The landing gear of a crop-spraying drone has a low rail on each side. A member is wanted that ties the two rails together and carries the liquid pump.

- The rails are parallel round tubes of 19.05 mm, with their axes level and 577.6 mm apart.
- At each rail a split tee holds the member. The tee's socket is for 19.05 mm tube and ends 44 mm from the rail's axis.
- The pump's clamp, also for 19.05 mm, is 72 mm long and sits 8 mm to one side of the middle. With the pump it weighs about 0.75 kg.
- Landings reach 2 g, and may pull the rails apart with up to 300 N.
- Mud, spray and washing water.
- One a machine, 100 a year.

Both tees and the pump clamp grip 19.05 mm, so a straight piece of 6061-T6 tube needs only to be sawn and deburred. Nothing is drilled, and the clamps can be set anywhere along it.

Its length is 557.6 mm. Each end then stops 10 mm from a rail's axis, about 0.5 mm clear of the rail itself, and 34 mm of tube lies in each tee.

A 0.9 mm wall is enough. At 2 g the pump weighs 15 N, and 15 N x 558 mm / 4 = 2.1 N m bends the tube with 9 MPa. The 300 N pull over 51 mm2 adds 6 MPa. Thicker tube would only add mass low on a machine that has to fly.

CAD program (CadQuery, mm):

```python
"""Crossbar."""

import math
import cadquery as cq

AXIS_Z = 620  # over the floor
LEG_D = 19.05
RAIL_WALL = 0.9
SKID_X = 314
SLEEVE_D = 32
SKID_Z = SLEEVE_D / 2 - AXIS_Z
LEG_LEAN = 10.5
LOW_RAIL_Z = -468
BUTT = 10  # a branch tube ends this far from the axis of the tube that it meets


def tan(degrees):
    return math.tan(math.radians(degrees))


def leg_x(z):
    return SKID_X - (z - SKID_Z) * tan(LEG_LEAN)


CROSSBAR_L = 2 * (leg_x(LOW_RAIL_Z) - BUTT)
outer = LEG_D
inner = LEG_D - 2 * RAIL_WALL
length = CROSSBAR_L

result = (
    cq.Workplane("XZ")
    .circle(outer / 2)
    .circle(inner / 2)
    .extrude(length / 2, both=True)
)
```
